- Guides the sliding catch that locks a two-pole breaker to its rail, and closes the case's lower back.
- Datum: X from the breaker's middle, Y up from the rail's middle, Z forward from the rail's front face.
- Case: 36 wide; its lower back face is at Z 2, from Y -17.7 to -42.
- Rivet: 2 mm, along X at Y -34, Z 4.9, with heads from X ±16.2 outward. Slots in the case admit ears at X ±15 to ±16.2 and in the middle.
- Catch: 29.4 wide, its back at Z -3.7, slides 2.8 down and must be stopped both ways.
- Catch spring: stands at X 0, Y -31.8, pushes up with 5 to 12 N.
- Arc gas leaves to the rear through the catch at X ±4.7 to ±13.3, Y -33 to -39.
- Mounting plate: Z -7.5.
- The catch's wedge pushes back with about 33 N, at the rail's lower edge, Y -17.5.
- 1,000,000 a year.

The holder is a shallow tray, 36 wide, from the case's back at Z 2 to Z -5, which leaves 2.5 to the mounting plate. Its channel is 29.9 wide for the 29.4 catch. Two openings in the back wall let the gas out.

An existing rivet can hold it, so it needs no screws. Two outer ears, 1.2 thick, sit under the rivet's heads, and a middle ear 5 wide takes the rivet between the poles. The wedge's 33 N acts well above the rivet, so the holder tips on the case's lower edge at Y -42, and the rivet has to hold 33 x 24.5 / 8 = 101 N. This is shared by all three ears; even if the outer two took it alone, they would see only 101 / (2 x 2.8 x 1.2) = 15 MPa beside the rivet's hole, which the glass-filled polyamide below can carry all the time.

The middle ear does two more jobs. It reaches back through the catch, so its upper and lower faces stop the catch both ways, and its top at Y -31.8 is the spring's seat.

I mould it in flame-retardant polyamide with 30% glass, since it is loaded all the time and meets hot gas. It draws front to back; two slides form the outer ears, and their pins meet in the middle one. The upper rear edge is bevelled as a lead-in for the rail.

The model, in CadQuery:

```python
"""Clip holder. Drawn from the front: X across, Y up, Z forward."""

import cadquery as cq

DRAFT = 0.5
PLAY = 0.1
RUN = 0.2
PITCH = 18
HALF = PITCH / 2
END = 42
BACK = -5
FOOT = 2
RECESS = 17.7
LIP_SLOT = 1.2
CLIP_RIVET = (4.9, -34)
RIVET_D = 2
RIVET_SEAT = 7.2
CATCH_HALF = 14.7
CATCH_BACK = -3.7
EAR, LUG_L, LUG_W, HOLDER_END = 6, 4.4, 5, -37.5
LUG_Y = CLIP_RIVET[1] + LUG_L / 2
DUCT_HALF, DUCT_TOP, OUTLET = 4.3, -19.5, (-39, -33)  # each pole's gas runs down a duct in the catch and leaves to the rear


def block(x0, y0, x1, y1, z, amount):
    """Extrudes a rectangle along Z by the amount, narrowing by the mould's draft."""
    return (
        cq.Workplane("XY", origin=((x0 + x1) / 2, (y0 + y1) / 2, z))
        .rect(abs(x1 - x0), abs(y1 - y0))
        .extrude(amount, taper=DRAFT)
    )


def ducts(bottom, top, z, amount):
    left, right = (
        block(x - DUCT_HALF, bottom, x + DUCT_HALF, top, z, amount) for x in (-HALF, HALF)
    )
    return left.union(right)


def catch_channel():
    depth = CATCH_BACK - PLAY / 2 - FOOT
    return (
        block(-CATCH_HALF - 0.25, HOLDER_END - 1, CATCH_HALF + 0.25, -RECESS + 1, FOOT, depth)
        .union(block(1.5 - PITCH, -30.5, PITCH - 1.5, DUCT_TOP, FOOT, depth))
        .union(block(1.5 - PITCH, -END - 1, PITCH - 1.5, HOLDER_END, FOOT, BACK - FOOT))
        .union(ducts(*OUTLET, FOOT, BACK - FOOT))
    )


holder = block(-PITCH, -END, PITCH, -RECESS, FOOT, BACK - FOOT).cut(catch_channel())

for corner in (
    [(-LIP_SLOT, -RECESS), (BACK, -RECESS), (BACK, -19.5)],  # lead-in for the rail
    [(BACK, HOLDER_END), (BACK, -END), (-2.5, -END)],
):
    holder = holder.cut(cq.Workplane("ZY").polyline(corner).close().extrude(PITCH, both=True))

# the middle ear is also spring seat and stop
holder = holder.union(
    block(
        -LUG_W / 2, LUG_Y - LUG_L, LUG_W / 2, LUG_Y,
        CATCH_BACK - PLAY, CLIP_RIVET[0] - CATCH_BACK + PLAY,
    )
)
holder = holder.union(
    cq.Workplane("ZY")
    .moveTo(*CLIP_RIVET)
    .circle((LUG_L - RUN) / 2)
    .extrude(LUG_W / 2 - PLAY, both=True)
)

for side in (1, -1):  # ears under the rivet's heads
    holder = holder.union(
        cq.Workplane("ZY")
        .workplane(offset=side * (HALF + (EAR + RIVET_SEAT) / 2))
        .moveTo(FOOT - 1, CLIP_RIVET[1] - 2.45)
        .lineTo(CLIP_RIVET[0], CLIP_RIVET[1] - 2.45)
        .threePointArc(
            (CLIP_RIVET[0] + 2.45, CLIP_RIVET[1]),
            (CLIP_RIVET[0], CLIP_RIVET[1] + 2.45),
        )
        .lineTo(FOOT - 1, CLIP_RIVET[1] + 2.45)
        .close()
        .extrude((RIVET_SEAT - EAR) / 2, both=True)
    )

holder = holder.cut(
    cq.Workplane("ZY")
    .moveTo(*CLIP_RIVET)
    .circle((RIVET_D + PLAY) / 2)
    .extrude(PITCH, both=True)
)

result = holder
```
